- Needed: 600,000 a year.
- Job: one sheet of the stator core in a small brushless motor. Stacked 6 mm high, the sheets carry the flux of twelve coils.
- Outside: fourteen magnets turn round the core, their inner faces on a 35.3 mm circle. Keep 0.25 mm of air. Each pole gives 31 µWb, alternating at up to 1,870 Hz.
- Inside: a tube 11.94 mm across, bonded in, and a 1.5 mm key pin centred 6.2 mm from the axis.
- Coils: 13 turns per tooth, laid as a flat bundle 0.95 mm wide that enters between the teeth's tips.
- The sheets must hold together as one stack before winding. Whatever joins them must not short the flux or stand proud in the bore.
- Torque: 0.28 N m peak on the whole core.

At 1,870 Hz eddy loss decides the thickness. It grows with the square, so 0.2 mm electrical steel loses a third of what 0.35 mm would, and thirty sheets make 6 mm. At this number they are stamped, all from one die.

The outside is 34.8 mm, which leaves the 0.25 mm gap. Stems 2.7 mm wide run at 31 µWb / (2.7 × 6 mm) = 1.9 T. That is high, but wider stems would take copper room. They flare to 4.8 mm where they meet the shoes. The yoke, 1.7 mm wide, carries half the flux at 1.5 T.

Shoes 6.8 mm wide gather the flux and leave about 2 mm between tips, so the wire bundle passes.

The 12 mm bore has a 1.6 mm notch for the pin and three grooves, where weld seams join the sheets. All four lie behind teeth, where the iron is deepest, and the seams stay below the bore's surface.

The model, in build123d:

```python
"""Lamination."""

import math
from build123d import *

PIN_AT = 6.2
TEETH = 12
STATOR_D = 34.8
SHEET_T = 0.2
SHOE_W, SHOE_FROM, SHOE_TIP_R = 6.8, 16.25, 0.3
STEM_W, YOKE_D, ROOT_R = 2.7, 15.4, 0.2
FLARE_FROM, FLARE_W = 13, 4.8  # the stem widens into its shoe
CORE_BORE = 12
NOTCH_W = 1.6
WELDS, WELD_GROOVE_W, WELD_GROOVE_AT = 3, 1.2, 5.8  # in the bore, where the seams link no flux


def core_outline():
    """Yoke, twelve T-shaped teeth, and the bore with its notch and weld grooves."""
    with BuildSketch() as shoe:
        Circle(STATOR_D / 2)
        with Locations((SHOE_FROM, 0)):
            Rectangle(STATOR_D, SHOE_W, align=(Align.MIN, Align.CENTER), mode=Mode.INTERSECT)
        fillet([v for v in shoe.vertices() if abs(v.Y) > 1], SHOE_TIP_R)
    side = [(0, STEM_W / 2), (FLARE_FROM, STEM_W / 2), (SHOE_FROM, FLARE_W / 2)]
    with BuildSketch() as core:
        Circle(YOKE_D / 2)
        with PolarLocations(0, TEETH):
            Polygon(*[(x, -y) for x, y in side], *reversed(side), align=None)
            add(shoe.sketch)
        roots = (YOKE_D / 2, math.hypot(*side[-1]))
        fillet([v for v in core.vertices() if any(abs(math.hypot(v.X, v.Y) - r) < 1e-4 for r in roots)], ROOT_R)
        Circle(CORE_BORE / 2, mode=Mode.SUBTRACT)
        with Locations((PIN_AT - NOTCH_W / 2, 0)):
            SlotCenterToCenter(NOTCH_W, NOTCH_W, mode=Mode.SUBTRACT)
        with PolarLocations(WELD_GROOVE_AT, WELDS, 180 / WELDS):
            Circle(WELD_GROOVE_W / 2, mode=Mode.SUBTRACT)
    return core.sketch


outline = core_outline()
with BuildPart() as sheet:
    extrude(outline, SHEET_T)

result = sheet.part
```
